This is the floor of a small camera quadcopter: four 6 mm thick arms lie on it and are clamped by a second plate above, and each motor lifts with 14 N about 100 mm out from its arm's root. With x from the centreline and y positive aft, M3 screws come up through it at (±11, -47), (±4.3, -45) and (±11, 9) for the arms, (±10, -36) and (±10, -16) for the circuit boards, (±14.5, -89) and (±14.5, -62) for the camera cage, and (±12, -1.5) and (±12, 55) for standoffs; a video unit sits on M2 screws at (±10, 23.5) and (±10, 43.5), a receiver and a buzzer are taped to the upper face, and an antenna lead comes up at y = 63. It must be light, lands hard at times, and 1,000 are needed a year.

Each arm brings about 14 N x 0.1 m = 1.4 N m into the clamp, so the plate needs bending stiffness at little mass. I mill it from 3 mm 7075 aluminium, then tumble and anodise it.

Pockets cut from below leave a 1 mm skin between a rim, ribs and full-thickness seats for the screw heads. The upper face stays unpocketed, so the arms, the video unit and the tape lie flat. Pocket corners have a 1.7 mm radius for the cutter.

Two pairs of wings reach about 29 mm from the centreline under the arm roots. They support an arm when a landing upside down presses its motor toward the plate.

Holes are 3.2 mm for M3 and 2.2 mm for M2. A 15 x 4 mm slot at y = 63 passes the antenna lead, and an 11 x 22 mm window lies under the video unit.

CAD program (CadQuery, mm):

```python
"""Bottom plate."""

import cadquery as cq

BOTTOM_T = 3
M3_CLEAR = 3.2
M2_CLEAR = 2.2
STACK_Y, STACK_PITCH = -26, 20  # the 20 x 20 M3 board pattern
VIDEO_Y, VIDEO_PITCH = 33.5, 20  # the 20 x 20 M2 video unit pattern
POST_X = 12
MID_POST_Y = -1.5
REAR_POST_Y = 55
FRONT_ARM_SCREWS = [(11, -47), (4.3, -45)]
REAR_ARM_SCREWS = [(11, 9)]
CAGE_X, CAGE_T = 12, 5
CAGE_SCREW_X = CAGE_X + CAGE_T / 2
CAGE_FOOT_SCREWS = (-89, -62)
BOTTOM_EDGE = [(7.5, -96.6, 6), (11.5, -103.8, 2), (18.6, -103.8, 2.5), (18.6, -94.5, 1.5), (17.2, -92.5, 2), (18.6, -61.5, 3), (27.8, -61, 2.5),
               (29.5, -50, 3), (18.7, -38, 4), (18.7, -14, 3), (28.2, -7.5, 2), (29, 0, 3), (15.2, 14, 5), (16.4, 57, 8), (13, 68, 3)]
RADIO_SLOT_Y = 63  # the radio antenna's lead comes up here
BOTTOM_WINDOWS = [(VIDEO_Y, 11, 22, 3), (RADIO_SLOT_Y, 15, 4, 1.6)]  # y, width, length, corner
PLATE_SKIN, POCKET_R = 1, 1.7  # the plate is pocketed from below, between a rim, ribs and the screws' seats
BOTTOM_POCKETS = [  # the +x halves of nose, clamp and tail pocket
    [(11.2, -95), (11.2, -86.5), (15, -85), (15, -65.5), (11.2, -64.5), (11.2, -57), (8.5, -49)],
    [(6.5, -41.5), (6.5, -32.5), (17, -32.5), (17, -19.5), (6.5, -19.5), (6.5, -12.5), (8.5, -3)],
    [(8.5, 0), (7.5, 12.5), (12, 13.5), (12, 21), (7.5, 21), (7.5, 26), (13.5, 26), (14, 41), (7.5, 41), (7.5, 46), (14, 46), (14, 51.5), (8.5, 51.5), (8.5, 59)]]
WING_POCKETS = [
    [(16, -58.5), (26.4, -59.5), (27.9, -50.6), (14.5, -35.7), (14.5, -52)],
    [(10, -12.5), (17.8, -12.5), (26.8, -6.6), (27.4, -0.6), (15.5, 11.5), (15.5, -5), (11, -5)]]


def profile(corners):
    """A sketch from corners with radii."""
    points = [(x, y) for x, y, _ in corners]
    sketch = cq.Sketch().polygon(points + points[:1])
    for x, y, radius in corners:
        sketch = sketch.reset().vertices(cq.selectors.NearestToPointSelector((x, y, 0))).fillet(radius)
    return sketch.reset()


def whole(half):
    """An outline from its +x half."""
    return half + [(-x, y, r) for x, y, r in reversed(half)]


def milled(points):
    """An outline with a cutter's radius at every corner."""
    return [(x, y, POCKET_R) for x, y in points]


def pairs(points):
    return [(side * x, y) for x, y in points for side in (1, -1)]


def square(y, pitch):
    return pairs([(pitch / 2, y - pitch / 2), (pitch / 2, y + pitch / 2)])


STACK_HOLES = square(STACK_Y, STACK_PITCH)
VIDEO_HOLES = square(VIDEO_Y, VIDEO_PITCH)
ARM_HOLES = pairs(FRONT_ARM_SCREWS + REAR_ARM_SCREWS)
MID_POSTS, REAR_POSTS = pairs([(POST_X, MID_POST_Y)]), pairs([(POST_X, REAR_POST_Y)])
CAGE_FEET = pairs([(CAGE_SCREW_X, y) for y in CAGE_FOOT_SCREWS])


def bottom_pockets():
    pockets = [profile(whole(milled(half))) for half in BOTTOM_POCKETS]
    wings = [profile(milled([(side * x, y) for x, y in wing])) for wing in WING_POCKETS for side in (1, -1)]
    return pockets + wings


plate = cq.Workplane("XY").placeSketch(profile(whole(BOTTOM_EDGE))).extrude(BOTTOM_T)

for y, width, length, corner in BOTTOM_WINDOWS:
    window = cq.Workplane("XY").box(width, length, BOTTOM_T, centered=(True, True, False)).edges("|Z").fillet(corner)
    plate = plate.cut(window.translate((0, y, 0)))

m3_holes = CAGE_FEET + ARM_HOLES + STACK_HOLES + MID_POSTS + REAR_POSTS
plate = plate.cut(cq.Workplane("XY").pushPoints(m3_holes).circle(M3_CLEAR / 2).extrude(BOTTOM_T))
plate = plate.cut(cq.Workplane("XY").pushPoints(VIDEO_HOLES).circle(M2_CLEAR / 2).extrude(BOTTOM_T))

for pocket in bottom_pockets():
    plate = plate.cut(cq.Workplane("XY").placeSketch(pocket).extrude(BOTTOM_T - PLATE_SKIN))

result = plate
```
